The fixed body of an optical encoder runs on its own bearings round a hollow shaft. Heights count from its rear face, plus rearward.

- Two bearings, 15 x 24 x 5, with a 10 mm long preload spring of 19 N between their outer rings. Their rearmost face is at 0.
- Detector board: lies on the rear face, centred by its inner arc of 16.5 mm radius; two M2 screws at (±22.5, −25).
- Emitter ring, 80 mm outside: four M3 screws on a 73 mm circle at 45°, 135°, 210° and 330°, two 1.5 mm pegs on a 78 mm circle at 0° and 180°.
- A steel leaf in front stops rotation: two M3 screws at (8, ±20).
- The screws that hold this leaf to the motor stand beside the part, outside 47 mm radius.
- A glass disc runs 0.1 mm from the optics; stray light must be kept down.
- About 85 °C; 3,000 a year.

The gap of 0.1 mm depends on the bearing axis being square to the board's face, so both are turned on one part. Aluminium 6061-T6 turns well, and the detector board covers its bright face at the optics, which keeps stray light down.

A hub 31 mm outside, reaching 20 mm forward of the rear face, holds both bearings, with the spring between them. Their middles stand 15 mm apart, which steadies the disc. One 24.03 mm bore runs right through to a lip of 22 mm, against which the rear bearing stops. The outer rings are bonded in.

The flange is 84 mm across and 5 mm thick. That carries the 80 mm ring and leaves 5 mm to the leaf's outer screws. A pilot of 33 mm, 1.5 mm high, fits the board's inner arc, so the board can be turned and slid into place before its screws are tightened. All screw holes go straight through, so they are drilled and tapped from one side.

CAD program (build123d, mm):

```python
"""Encoder housing."""

from math import cos, radians, sin
from build123d import *

TAP_DRILL = {2: 1.6, 3: 2.5, 4: 3.3, 6: 5, 8: 6.8}
ENCODER_D = 84
HOUSING_T = 5
HOUSING_HUB_D = 31
HOUSING_STOP_D = 22
LEAF_SCREWS = ((8, -20), (8, 20))
ENCODER_BEARING = (15, 24, 5)
ENCODER_SEAT = ENCODER_BEARING[1] + 0.03  # the outer rings are bonded in, under their preload
PRELOAD_L = 10
HOUSING_L = 2 * ENCODER_BEARING[2] + PRELOAD_L
DETECTOR_R = (16.5, 37)
DETECTOR_PILOT_H = 1.5
DETECTOR_SCREWS = ((-22.5, -25), (22.5, -25))  # outside the disc, so that the board is set on live signals
RING_D = 80
RING_WALL = 2
RING_PCD = 73
RING_ANGLES = (45, 135, 210, 330)


def polar(r, angle):
    return r * cos(radians(angle)), r * sin(radians(angle))


def on_circle(pcd, angles):
    return [polar(pcd / 2, angle) for angle in angles]


def spaced(count, first=0):
    return [first + 360 * k / count for k in range(count)]


def half_section(outline):
    """The face that a turned piece is revolved from; outline is (diameter, z)."""
    with BuildSketch(Plane.XZ) as section:
        with BuildLine():
            Polyline(*[(d / 2, z) for d, z in outline], close=True)
        make_face()
    return section.sketch


c, seat, pilot, hub = 0.3, ENCODER_SEAT, 2 * DETECTOR_R[0], HOUSING_HUB_D
with BuildPart() as housing:
    revolve(half_section([(HOUSING_STOP_D, DETECTOR_PILOT_H), (pilot - 2 * c, DETECTOR_PILOT_H), (pilot, DETECTOR_PILOT_H - c), (pilot, 0),
                          (ENCODER_D - 2 * c, 0), (ENCODER_D, -c), (ENCODER_D, c - HOUSING_T), (ENCODER_D - 2 * c, -HOUSING_T),
                          (hub, -HOUSING_T), (hub, c - HOUSING_L), (hub - 2 * c, -HOUSING_L),
                          (seat + 2 * c, -HOUSING_L), (seat, c - HOUSING_L), (seat, 0), (HOUSING_STOP_D, 0)]), Axis.Z)
    with Locations(*on_circle(RING_PCD, RING_ANGLES), *LEAF_SCREWS):
        Hole(3 / 2)
    with Locations(*DETECTOR_SCREWS):
        Hole(2 / 2)
    with Locations(*on_circle(RING_D - RING_WALL, spaced(2))):
        Hole(TAP_DRILL[2] / 2)

result = housing.part
```
